Each drive wheel of a warehouse robot sits on a swinging arm that a coil spring presses down. I need the upright that guides this spring and holds its upper end. Heights are from the top of the chassis plate, which is S235, 8 mm thick, welded and powder-coated, with a 12.4 mm hole for you.

- The arm's seat is a plate between 119 and 127 mm, with a 15 x 25 mm slot round your part. It moves 14 mm up and down.
- A rubber ring, 24 mm outside, 11.6 mm bore and 6 mm thick, must lie with its top at 105 mm to stop the arm's fall.
- The spring's cap has a 12.5 mm bore and its top at 207 mm. A rubber tube of 12.4 mm bore hangs under it.
- An M12 lock nut, 14.4 mm high, holds the cap down and sets the spring.

The pull is 405 N at rest and up to 600 N. We build 2,000 a year for dry indoor use.

The part is a stepped round, so it is turned in one piece from bright S235 bar, which welds to the chassis plate and is coated with it. The thread, from 195 mm up, is masked for this, as the lock nut would not run over the powder coat.

A 12 mm spigot, 7 mm long, drops into the plate's hole and places the rod. Above it the body is 22 mm thick up to 99 mm. That leaves a 5 mm wide shoulder for the rubber ring, whose top then lies at 105 mm.

From there the rod is 12 mm thick, with 1.5 mm of room on each side in the seat's 15 mm slot. It ends at 225 mm, 3.6 mm past the lock nut. The M12 thread starts at 195 mm, 12 mm below the nut's seat, so the spring can be set tighter.

Strength does not decide the size: 600 N on a thread core of 76 mm² is 8 MPa. The M12 nut and the cap's bore do.

The model, in FreeCAD:

```python
"""Spring rod."""

import FreeCAD as App
import Part
from FreeCAD import Vector

ROD_PROFILE = [(0, -7), (5.5, -7), (6, -6.5), (6, 0), (11, 0), (11, 99), (6, 99), (6, 224), (5, 225), (0, 225)]


def turned(profile):
    """Revolves (radius, z) corners about z."""
    points = [Vector(r, 0, z) for r, z in profile]
    face = Part.Face(Part.makePolygon(points + points[:1]))
    return face.revolve(Vector(0, 0, 0), Vector(0, 0, 1), 360)


result = turned(ROD_PROFILE)
Part.show(result)
```
